All cables and air lines of a small robot end at one removable plate on the back of its column. The plate covers an upright opening of 62 x 176 mm and is held by four M4 screws at 76 x 186 about the opening's centre. It carries two round sockets (23 mm hole, M3 screws at 24 x 24), a 15-way D-sub (28.8 x 11.4 cut-out, screws 33.3 apart), two M12 air unions and one M10. On its inside sit a circuit board with fixings at 48 x 52, an earth bar on two M4 studs 42 apart, and two socket strips with M3 fixings 48 and 20 apart. Everything on the inside must pass the opening. Plugging forces are those of a hand; the room is dry, and 300 plates are needed a year.

A flat steel sheet does this job. I take 2 mm DC01: it is stiff enough for plugging by hand, and soft enough to press in the board's standoffs and the earth studs. Laser cutting needs no tool for the many openings. The sockets' screw holes are drilled, and those for the standoffs and studs are reamed.

The outline is 88 x 200 with 5 mm corners, so it laps the opening by 13 mm at the sides and 12 at top and bottom. The two round sockets lie lowest, 35 mm apart. Above them come the D-sub and a row of three air unions. That leaves the upper part free for the circuit board behind the plate. The socket strips and the earth bar stand to the left and right of the round sockets and the D-sub, within the opening's width.

The studs take 4 mm holes, the standoffs 4.2 and the M3 screws 3.2.

The part in CadQuery (millimetres):

```python
"""Connector plate."""

import cadquery as cq

CLEAR = {3: 3.4, 4: 4.5, 5: 5.5, 6: 6.6, 10: 11}
SHEET = 2


def pairs(*points):
    """Each point and its mirror image across the centre line."""
    return [(x, side * y) for x, y in points for side in (1, -1)]


PLATE_W, PLATE_H, PLATE_SCREWS = 88, 200, pairs((38, 93), (-38, 93))
POWER_AT, SIGNAL_AT, USER_AT, BOARD_AT = (0, -70), (0, -35), (0, -10), (0, 53)
AIR_AT = [(-20, 11), (20, 11), (0, 11)]
EARTH_BAR = dict(at=(23, -56), points=pairs((0, 21)))
SOCKET_STRIP = dict(at=(-22, -57), points=pairs((0, 24)))
BRAKE_SOCKET = dict(at=(-24.5, -16), points=pairs((0, 10)))
STUD_D = 4
ROUND_HOLE, ROUND_SCREWS = 23, pairs((12, 12), (-12, 12))
DSUB_HOLE = (28.8, 11.4)
DSUB_SCREWS = [(-16.65, 0), (16.65, 0)]
AIR_THREAD = {6: 12, 4: 10}
AIR_TUBES = (6, 6, 4)
BOARD_SCREWS = pairs((24, 26), (-24, 26))
STANDOFF_D = {3: 4.2, 4: 7.1}
SOCKET_HOLE = 3.2


def around(at, points):
    return [(at[0] + x, at[1] + y) for x, y in points]


FLANGE_SCREWS = around(POWER_AT, ROUND_SCREWS) + around(SIGNAL_AT, ROUND_SCREWS)
STRIP_SCREWS = around(**SOCKET_STRIP) + around(**BRAKE_SOCKET)
SOCKET_SCREWS = FLANGE_SCREWS + around(USER_AT, DSUB_SCREWS) + STRIP_SCREWS
BOARD_POSTS, EARTH_STUDS = around(BOARD_AT, BOARD_SCREWS), around(**EARTH_BAR)

dsub_cutout = (
    cq.Workplane("XY")
    .center(*USER_AT)
    .rect(*DSUB_HOLE)
    .extrude(SHEET)
    .edges("|Z")
    .fillet(2)
)

# The laser-cut outline
plate = (
    cq.Workplane("XY")
    .rect(PLATE_W, PLATE_H)
    .extrude(SHEET)
    .edges("|Z")
    .fillet(5)
    .cut(dsub_cutout)
    .faces(">Z")
    .workplane(origin=(0, 0, SHEET))
    .pushPoints(PLATE_SCREWS)
    .hole(CLEAR[4])
    .pushPoints([POWER_AT, SIGNAL_AT])
    .hole(ROUND_HOLE)
)
for at, tube in zip(AIR_AT, AIR_TUBES):
    plate = plate.pushPoints([at]).hole(AIR_THREAD[tube] + 2 * 0.2)

plate = (
    plate.pushPoints(SOCKET_SCREWS)
    .hole(SOCKET_HOLE)
    .pushPoints(EARTH_STUDS)
    .hole(STUD_D)
    .pushPoints(BOARD_POSTS)
    .hole(STANDOFF_D[3])
)

result = plate
```
